Upper half of a toy snake's head, gripped and dropped by children indoors. 200,000 a year. x runs from the snout to the tail, y across, z up from the floor, in mm.
- Jaw: the joint lies at z 9.4 by the neck and rises at 20° ahead of x 23. Screws 1.7 x 6 come up at x 7, y ±4.8 (socket rim z 22) and x 44.2, y ±13.2 (z 10). Sockets are 3.9 wide, 0.7 deep.
- Tongue, 3 x 1, slides in the joint.
- Neck: 2.4 stud at x 55, rim 23.5 wide.
- Eyes: 5.8 discs sunk 0.7 at x 17.7, z 28.3.
- Receiver dome at x 32: 5.6 wide, its 7.6 flange under z 32.4.
- Hold down the board (top z 30.0) at x 20.5, y ±7, and the gearbox (top z 20.9) at x 41.3, y ±8.
- Clear 21 mm wheels at x 30, out to y ±16.
- Stay within 45 wide and z 40.

The shell must close the head and also hold down what lies inside, so every fitting hangs from the crown and points the way the mould opens. ABS takes knocks and gives sharp scales. The wall is 1.15 mm, thinning to 1.0 at the neck.

The mould parts along the mouth line. Only the eye sockets and the undersides of the brows over them face sideways, so each side gets one slide for both, as long as the 13 mm brow. A pad behind each socket keeps 1 mm of wall under the eye.

Four bosses run down to 3.7 mm tips that enter the jaw's sockets. They are cored 1.4 mm for thread-forming screws, and their draft is only 0.7° because the rear ones are long. Two 3 mm posts end at z 30.1 and two ribs at z 21.0, each 0.1 mm above what it holds, so that the screws close the joint and do not clamp the board.

The dome's hole is 5.75 mm with a 7.8 mm recess below, so the dome is glued from inside and cannot be pulled out. The neck's stud turns in a 2.6 mm hole.

CAD program (build123d, mm):

```python
"""Skull."""

import functools
import math
from bisect import bisect
from itertools import accumulate
from build123d import *

DRAFT = 1
BOSS_DRAFT = 0.7
SLIP = 0.2  # play of a moulded running fit, on the diameter
SNUG = 0.15  # play of a peg, a small journal or a glued seat
NECK_PIVOT = 55
SEGMENTS = 19
WIDTHS = [23.5, 24, 24.6, 25.2, 26, 26.6, 27.2, 27.8, 28.2, 28.5, 28.5, 28.2, 27.8, 27, 25.8, 24.2, 22.2, 20, 17.8, 15.8, 14]
BACKS = [25, 25, 25.1, 25.3, 25.5, 25.7, 25.8, 25.9, 25.9, 25.8, 25.6, 25.3, 24.9, 24.4, 23.8, 23.1, 22.3, 21.5, 20.6, 19.7, 18.8]
BELLY = 2.7
WAIST = 0.3  # the widest line, as a share of the height
WALL = 1
RIM_X = 3  # a rim lies this far behind the pivot on the spine
RIM_RADIUS = 2  # in plan, times the width
STUD = 2.4
SCALE_HEIGHT = 0.14
SCALE_SUNK = 0.03
SCALE_SIZES = (0.47, 0.2)  # half of its foot and of its top, as shares of its pitch
SCALE_FADE = (27, 0.03)  # where the skin has less draft than this the scales flatten, and lower ones than this are left out
BOARD_THICK = 0.8
HEAD = [(0, 1.5, 1, 24.2, 24.4, 12, 20.2), (0.6, 3.8, 2.2, 27.2, 27.7, 15, 19.3), (1.8, 6, 3.8, 30.1, 30.9, 16, 18.3),
        (3.8, 8.2, 5.8, 32.2, 33.3, 16, 16.8), (7, 10.8, 8.1, 33.3, 34.7, 17, 14.6), (12, 14.2, 10.4, 32.8, 35.2, 20, 11.6),
        (18, 17.3, 11.9, 30.8, 34.9, 26, 8.2), (25, 19.4, 12.9, 28.6, 34.4, 34, 5.3), (32, 20, 13, 27.2, 33.7, 40, 4.2),
        (39, 19.5, 12.4, 25.6, 32, 43, 3.5), (45, 17.6, 11.2, 23.8, 29.4, 43, 3), (50, 14.6, 9.6, 21.9, 26.8, 41, 2.6),
        (54, 12.4, 8.5, 20.7, 25.4, 38, 2.55), (58.5, 11.8, 8.2, 20.4, 25.1, 37, 2.55)]
HEAD_WALL = 1.15
LIP_BEND_X = 23  # the mouth line falls along the tongue to here, and then curves level
EYE_AT = (17.7, 28.3)
EYE_TILT = 13  # lid and brow fall toward the neck
EYE = 5.8
EYE_LID = 1.1  # the eye is cut off this far above its middle
EYE_SEAT = 0.7
EYE_RIM = 0.3  # proud of the cheek
BROW_LENGTH = 13
BROW_SWELL = 1
BROW_SUNK = 0.45
HEAD_SCALE = 4.4
CHEEK_SCALE = 3  # ahead of and under the eye
RIDGE_SCALES = ((26, 12.1), (32.2, 11.8), (38.4, 11.1), (44.6, 9.4), (50.8, 7.2))  # x and y of the large scales behind each eye
RIDGE_SCALE = (7, 4.2, 0.35)  # length, width, height
DOME_X = 32
DOME = 5.6
DOME_TOP = 35.4
DOME_SEAT = 32.4
DOME_FLANGE = (7.6, 1)
HEAD_SCREWS = ((7, 4.8, 22), (44.2, 13.2, 10))  # x, y and the height where jaw and skull meet
MAIN_BOARD_Z = 29.2  # so high that the receiver's lens stands in the dome, above the skin
BOARD_POST = (20.5, 7, 3)  # x, y, diameter
CRADLE_Y = (7.3, 8.7)
AXLE_X = 30
TYRE = 21
SCREW = (1.7, 6)
SPIGOT = 0.7
LEAD_IN = 0.3
BOSS_CORE = 5.5  # a boss is cored so many screw diameters deep
MODULE = 0.3
PINION_TEETH = 9
CROWN_TEETH = 30
WHEEL_TEETH = 32
TONGUE_PINION_TEETH = 12
TONGUE_CROWN_TEETH = 24
SHIFTS = {PINION_TEETH: 0.4, TONGUE_PINION_TEETH: 0.3}
CROWN_FACE = 0.8
END_PLAY = 0.1
MESH_IN = 0.05  # centres are this much closer: the tooth force takes up the bores' play
MOTOR_D = 6
MOTOR_SLOPE = 30
MOTOR_FRONT = 6.1  # from the crown gear's pin
CASE_WALL = 1.1
CASE_TOP = 25.8  # inside
GEAR_ROOM = 0.3
CROWN_BEARING = 35  # degrees from the middle gear to the crown gear
TONGUE_SLOPE = 20
TONGUE_THICK = 1
TONGUE_WIDTH = 3
CRANK_AHEAD = 15.5  # of the axle, along the tongue
NOSE_FLOOR = 1.9  # underside of the gearbox's nose over the tongue's plane


def chord(x, half, z):
    return Edge.make_line((x, -half, z), (x, half, z))


def share_at(values, value):
    """Where a value lies in a rising table, from 0 to 1."""
    k = min(max(bisect(values, value), 1), len(values) - 1)
    return (k - 1 + (value - values[k - 1]) / (values[k] - values[k - 1])) / (len(values) - 1)


def scale_plate(seat, length, width, rise, pull):
    """One diamond. Near the mould's parting its top moves toward the pull and sinks, so that every facet keeps its draft."""
    (large, small), draft = SCALE_SIZES, pull * seat.z_dir.Z
    shift = math.copysign(large - small - 0.04, pull * seat.y_dir.Z) * max(0, 1 - draft / math.sin(math.radians(SCALE_FADE[0])))
    foot, top = ([seat.from_local_coords((length * size * a, width * (size * b + aside))) for a, b in ((-1, 0), (0, -1), (1, 0), (0, 1))] for size, aside in ((large, 0), (small, shift)))
    for start, end, inner in zip(foot, foot[1:] + foot[:1], top):
        out = (end - start).cross(seat.z_dir).normalized()
        if pull * out.Z < 0:
            rise = min(rise, (start - inner).dot(out) * (draft - math.sin(math.radians(DRAFT))) / abs(out.Z))
    return foot, [corner + seat.z_dir * rise for corner in top], rise


def scales(face, stations, count, length, keep, pull=1, height=SCALE_HEIGHT):
    """Staggered rows of scales on a lofted face that leaves its mould up (1) or down (-1): count across at each station x, wherever keep(corner) holds."""
    found, along = [], [face.position_at(0.5, k / 40).X for k in range(41)]
    for row, x in enumerate(stations):
        v = share_at(along, x)
        hoop = [face.position_at(k / 24, v) for k in range(25)]
        run = [0, *accumulate((b - a).length for a, b in zip(hoop, hoop[1:]))]
        width = run[-1] / count
        for k in range(count - row % 2):
            before, u, after = (share_at(run, width * (k + part + row % 2 / 2)) for part in (0, 0.5, 1))
            at, normal = face.position_at(u, v), face.normal_at(u, v)
            rear = (face.position_at(u + 0.01, v) - at).cross(normal)
            round_it = [(before, v), (after, v), *[(u, share_at(along, x + way * length / 2)) for way in (-1, 1)]]
            sunk = max((at - face.position_at(*near)).dot(normal) for near in round_it) + SCALE_SUNK
            foot, top, rise = scale_plate(Plane(at - normal * sunk, rear * math.copysign(1, rear.X), normal), length, width, sunk + height, pull)
            if rise > sunk + SCALE_FADE[1] and all(map(keep, foot)):
                found.append(Solid.make_loft([Wire.make_polygon(foot), Wire.make_polygon(top)], ruled=True))
    return found


def steps(start, end, step):
    return [start + k * step for k in range(int((end - start) / step) + 1)]


def taper(d, z0, z1, mode=Mode.ADD, draft=DRAFT / 2):
    """A boss, peg or cored hole at the current locations: d across at z0, and narrowing by the draft toward z1."""
    tip = d / 2 - abs(z1 - z0) * math.tan(math.radians(draft))
    with Locations((0, 0, (z0 + z1) / 2)):
        Cone(*((d / 2, tip) if z1 > z0 else (tip, d / 2)), abs(z1 - z0), mode=mode)


def bore(d, z0, z1, mode=Mode.SUBTRACT):
    """A short parallel hole or pin at the current locations."""
    with Locations((0, 0, (z0 + z1) / 2)):
        Cylinder(d / 2, abs(z1 - z0), mode=mode)


def block(x0, x1, y0, y1, z0, z1, mode=Mode.ADD, draft=0):
    """A rib, pad or window at the current locations; with a draft it narrows from z0 toward z1."""
    lean = abs(z1 - z0) * math.tan(math.radians(draft))
    (x0, x1), (y0, y1) = sorted((x0, x1)), sorted((y0, y1))
    ends = [Wire.make_polygon([(x0 + d, y0 + d, z), (x1 - d, y0 + d, z), (x1 - d, y1 - d, z), (x0 + d, y1 - d, z)]) for d, z in ((0, z0), (lean, z1))]
    add(Solid.make_loft(ends, ruled=True), mode=mode)


def waist(k):
    return round(BELLY + WAIST * (BACKS[min(k + 1, SEGMENTS + 1)] - BELLY), 1)


def rim_drum(k, turn=0, grow=0, x=0):
    """The upright drum whose face is rim k, swung about the pivot at x."""
    radius = RIM_RADIUS * WIDTHS[k]
    drum = Solid.make_cylinder(radius + grow, 60, Plane((RIM_X - radius, 0, -10), (0, 1, 0)))
    return drum.moved(Location((x, 0, 0), turn))


def rim_at(k, y):
    radius = RIM_RADIUS * WIDTHS[k]
    return RIM_X - radius + math.sqrt(radius**2 - y**2)


def stud_holes(x, top):
    with Locations((x, 0)):
        bore(STUD + SLIP, 0, top)


def boss(screw, top, joint):
    """A boss from the shell above down into its pillar's socket, with a lead-in, and cored for the screw."""
    floor, tip = joint - SPIGOT, 2 * screw[0] + 0.3
    taper(tip + 2 * (top - floor - LEAD_IN) * math.tan(math.radians(BOSS_DRAFT)), top, floor + LEAD_IN, draft=BOSS_DRAFT)
    taper(tip, floor + LEAD_IN, floor, draft=30)
    taper(0.8 * screw[0] + 0.04, floor, floor + BOSS_CORE * screw[0], Mode.SUBTRACT, BOSS_DRAFT)


def both_sides(x, y):
    return Locations((x, -y), (x, y))


AXLE_AT = Vector(AXLE_X, 0, TYRE / 2)
TONGUE_PLANE = Plane(Location(AXLE_AT, (0, TONGUE_SLOPE, 0)))


def lip(x):
    """Height of the mouth line: along the tongue, then an arc, then level with the neck's waist."""
    slope = math.radians(TONGUE_SLOPE)
    if x <= LIP_BEND_X:
        return TYRE / 2 + (AXLE_X - x) * math.tan(slope)
    radius = (lip(LIP_BEND_X) - waist(0)) / (1 - math.cos(slope))
    return waist(0) + radius - math.sqrt(radius**2 - max(LIP_BEND_X + radius * math.sin(slope) - x, 0) ** 2)


def head_rows(wall):
    """The head's rows, moved in by a wall that thins to WALL toward the neck."""
    rows = []
    for k, (x, half, brow_y, brow_z, crown_z, lean, chin) in enumerate(HEAD):
        ahead, behind = HEAD[max(k - 1, 0)], HEAD[min(k + 1, len(HEAD) - 1)]
        slope = [(b - a) / (behind[0] - ahead[0]) for a, b in zip(ahead, behind)]
        depth = wall * (1 if x < NECK_PIVOT - 3 else WALL / HEAD_WALL)
        shift = depth * slope[1] / math.hypot(1, slope[1]) if behind is not HEAD[k] else wall
        moved = [slope[n] * shift - thick * math.hypot(1, slope[n]) for n, thick in ((1, depth), (4, depth), (6, -wall))]
        drop = moved[1] * (1 if x < 5 else 0.85)
        rows.append((x + shift, half + moved[0], brow_y + moved[0] * (1 if x < 5 else 0.72), brow_z + drop, crown_z + moved[1], lean, chin + moved[2]))
    return rows


@functools.cache
def skull(wall=0):
    """The head above the mouth line: two cheeks and a crown that meet at the brows. With a wall, the room inside."""
    sections = []
    for x, half, brow_y, brow_z, crown_z, lean, _ in head_rows(wall):
        base = lip(x) - wall / 2
        reach, lean, lift = 0.36 * math.hypot(half - brow_y, brow_z - base), math.radians(lean), brow_z + (crown_z - brow_z) * 4 / 3
        cheek = [(half, base), (half - 0.04 * reach, base + reach), (brow_y + reach * math.sin(lean), brow_z - reach * math.cos(lean)), (brow_y, brow_z)]
        top = [(brow_y, brow_z), (0.45 * brow_y, lift), (-0.45 * brow_y, lift), (-brow_y, brow_z)]
        edges = [Edge.make_bezier(*[(x, y, z) for y, z in poles]) for poles in (cheek, top, [(-y, z) for y, z in cheek[::-1]])]
        sections.append(Wire([*edges, chord(x, half, base)]))
    return Solid.make_loft(sections)


@functools.cache
def eye_plane(side):
    """On the cheek under the brow, with z out of the head and y up."""
    at, normal = max(skull().find_intersection_points(Axis((EYE_AT[0], 0, EYE_AT[1]), (0, side, 0))), key=lambda hit: side * hit[0].Y)
    return Plane(at, Vector(0, 0, 1).cross(normal).rotate(Axis((0, 0, 0), normal), side * EYE_TILT), normal)


def eye_body(play):
    """The part of an eye that sits in the cheek: a shallow cone, cut off under the brow."""
    with BuildPart() as part:
        taper(EYE + play, EYE_RIM, -EYE_SEAT, draft=30)
        if play:
            taper(EYE + play + 1.2, 1.35, EYE_RIM, draft=30)
        block(-EYE, EYE, EYE_LID + play / 2, EYE, -1, 2, Mode.SUBTRACT)
    return part.part


def eye_pad(side):
    """Thickens the cheek behind an eye, from below it up to the crown."""
    with BuildPart() as part:
        block(EYE_AT[0] - 0.65 * EYE, EYE_AT[0] + 0.65 * EYE, side * 7, side * 18, DOME_TOP, EYE_AT[1] - 0.75 * EYE, draft=DRAFT)
        split(bisect_by=eye_plane(side).offset(-EYE_SEAT - WALL))
    return part.part


def brow():
    """The ridge over an eye: a spindle along x."""
    with BuildPart() as part:
        with BuildSketch():
            with BuildLine():
                ThreePointArc((-BROW_LENGTH / 2, 0.1), (0, BROW_SWELL), (BROW_LENGTH / 2, 0.1))
                Polyline((BROW_LENGTH / 2, 0.1), (BROW_LENGTH / 2, 0), (-BROW_LENGTH / 2, 0), (-BROW_LENGTH / 2, 0.1))
            make_face()
        revolve(axis=Axis.X)
    return part.part.moved(Rot(-90, 0, 0))


def mouth_and_rim():
    """Cuts the tongue's slot, the rim and the hole for the neck's stud."""
    with Locations(TONGUE_PLANE):
        block(-AXLE_X - 5, -AXLE_X + 3, -(TONGUE_WIDTH + 2 * SLIP) / 2, (TONGUE_WIDTH + 2 * SLIP) / 2, -(TONGUE_THICK + SLIP) / 2, (TONGUE_THICK + SLIP) / 2, Mode.SUBTRACT)
    add(rim_drum(0, x=NECK_PIVOT), mode=Mode.INTERSECT)
    stud_holes(NECK_PIVOT, BACKS[0] + 2)


def ridge_scale(x, y):
    """One of the large oval scales that carry the brow on toward the neck."""
    (length, width, height), sunk = RIDGE_SCALE, HEAD_WALL / 2
    at, ahead, behind, inner, outer = (max((hit for hit, _ in skull().find_intersection_points(Axis((x + a, y + b, 0), (0, 0, 1)))), key=lambda hit: hit.Z)
                                       for a, b in ((0, 0), (-length / 2, 0), (length / 2, 0), (0, -width / 3), (0, width / 3)))
    seat = Plane(at, behind - ahead, (behind - ahead).cross(outer - inner))
    with BuildPart() as part:
        for size, z in ((0.7, -sunk), (0.3, height)):
            with BuildSketch(seat.offset(z)):
                Ellipse(size * length, size * width)
        loft()
    return part.part


def head_scales():
    """Large scales on the crown and on the cheeks behind the eyes, and small, faint ones ahead of and under the eyes."""

    def clear(point):
        holes = ((DOME_X, DOME / 2 + 0.5), (NECK_PIVOT, STUD / 2 + 0.6))
        return all(math.hypot(point.X - x, point.Y) > reach for x, reach in holes) and point.X < NECK_PIVOT + rim_at(0, point.Y) - 0.3 and point.Z > lip(point.X) + 1

    def clear_of_eye(point):
        seen = eye_plane(1 if point.Y > 0 else -1).to_local_coords(point)
        return clear(point) and math.hypot(seen.X, seen.Y) > EYE / 2 + 1.2 and (seen.Y < EYE_LID - 0.5 or abs(seen.X) > BROW_LENGTH / 2 + 0.5)

    right, top, left = (skull().faces().sort_by_distance(near)[0] for near in ((AXLE_X, 22, 16), (AXLE_X, 0, 40), (AXLE_X, -22, 16)))
    rows = steps(EYE_AT[0] - 2 * HEAD_SCALE, NECK_PIVOT, HEAD_SCALE / 2)
    cheek_rows = [x for x in rows if x > EYE_AT[0] + BROW_LENGTH / 2 + HEAD_SCALE / 2]
    front_rows = steps(2 * CHEEK_SCALE, cheek_rows[0] - (HEAD_SCALE + CHEEK_SCALE) / 2, 0.6 * CHEEK_SCALE)
    return scales(top, rows, 7, HEAD_SCALE, lambda p: clear(p) and (abs(p.Y) < 10.8 or p.X > cheek_rows[0] - 2)) + [
        plate for cheek in (left, right) for plate in scales(cheek, cheek_rows, 6, HEAD_SCALE, clear) + scales(cheek, front_rows, 6, CHEEK_SCALE, clear_of_eye, height=SCALE_HEIGHT / 2)]


def pitch_radius(teeth):
    """Pinions are shifted, so this is where a gear rolls on its mate."""
    return MODULE * (teeth / 2 + SHIFTS.get(teeth, 0))


def toward(degrees):
    """A direction in the side view, from the tail's (0) toward up (90)."""
    return Vector(math.cos(math.radians(degrees)), 0, math.sin(math.radians(degrees)))


def centres(teeth, mate):
    return pitch_radius(teeth) + pitch_radius(mate) - MESH_IN


MIDDLE_AT = AXLE_AT + toward(0) * centres(WHEEL_TEETH, PINION_TEETH)
CROWN_AT = MIDDLE_AT + toward(CROWN_BEARING) * centres(WHEEL_TEETH, PINION_TEETH)


def on_motor(along, above):
    """A point in the side view, along the motors' axis from the crown gears' pin, and above it."""
    return CROWN_AT + toward(180 - MOTOR_SLOPE) * along + toward(90 - MOTOR_SLOPE) * above


def case_outline():
    """The gearbox's inside in the side view, from under its nose, over the top, to its chin."""
    nose_x, floor = -CRANK_AHEAD - pitch_radius(TONGUE_CROWN_TEETH) - CROWN_FACE - GEAR_ROOM, NOSE_FLOOR + CASE_WALL
    front, chin = (TONGUE_PLANE.from_local_coords((x, 0, floor)) for x in (nose_x, -9.5))
    shoulder = on_motor(MOTOR_FRONT, MOTOR_D / 2 + 0.1)
    rear = CROWN_AT.X + pitch_radius(CROWN_TEETH) + CROWN_FACE + GEAR_ROOM
    keel = AXLE_AT.Z - pitch_radius(WHEEL_TEETH) - MODULE - GEAR_ROOM
    return [front, front + toward(90 - TONGUE_SLOPE) * (CASE_TOP - front.Z) / math.cos(math.radians(TONGUE_SLOPE)),
            shoulder + toward(180 - MOTOR_SLOPE) * (CASE_TOP - shoulder.Z) / math.sin(math.radians(MOTOR_SLOPE)), shoulder,
            Vector(CROWN_AT.X + 2.4, 0, shoulder.Z), Vector(rear, 0, CROWN_AT.Z + 2.4), Vector(rear, 0, CROWN_AT.Z - 2.8),
            Vector(MIDDLE_AT.X + 3, 0, keel), Vector(AXLE_X - 2.4, 0, keel), Vector(AXLE_X - 5.5, 0, AXLE_AT.Z - 2.1), chin]


CASE_OUTLINE = case_outline()

(post_x, post_y, post), top = BOARD_POST, DOME_TOP + 1
with BuildPart() as fittings:
    for x, y, joint in HEAD_SCREWS:
        with both_sides(x, y):
            boss(SCREW, top, joint)
    with both_sides(post_x, post_y):  # posts that keep the board on the gearbox's pegs
        taper(post, top, MAIN_BOARD_Z + BOARD_THICK + END_PLAY)
    for side in (-1, 1):  # ribs that keep the gearbox's rear down
        block(CROWN_AT.X - 2, CROWN_AT.X + 2, *(side * y for y in CRADLE_Y), top, CASE_OUTLINE[4].Z + CASE_WALL + END_PLAY, draft=DRAFT / 2)
        add(eye_pad(side))
    with Locations((DOME_X, 0)):
        bore(DOME_FLANGE[0] + 0.4, DOME_SEAT, top, Mode.ADD)
    add(skull(HEAD_WALL / 2).fuse(Solid.make_box(50, 36, 3, Plane((5, -18, waist(0) - 1.5)))), mode=Mode.INTERSECT)
with BuildPart() as part:
    add(skull())
    for side in (-1, 1):
        with Locations(eye_plane(side).location * Location((0, EYE_LID + BROW_SWELL - 0.1, -BROW_SUNK))):
            add(brow())
    add([ridge_scale(x, side * y) for x, y in RIDGE_SCALES for side in (-1, 1)])
    add(skull(HEAD_WALL), mode=Mode.SUBTRACT)
    add(fittings.part)
    with Locations(*map(eye_plane, (-1, 1))):
        add(eye_body(SNUG), mode=Mode.SUBTRACT)
    with Locations((DOME_X, 0)):
        bore(DOME_FLANGE[0] + SLIP, DOME_SEAT - 2, DOME_SEAT)
        bore(DOME + SNUG, DOME_SEAT, top)
    mouth_and_rim()
    add(head_scales())

result = part.part
```
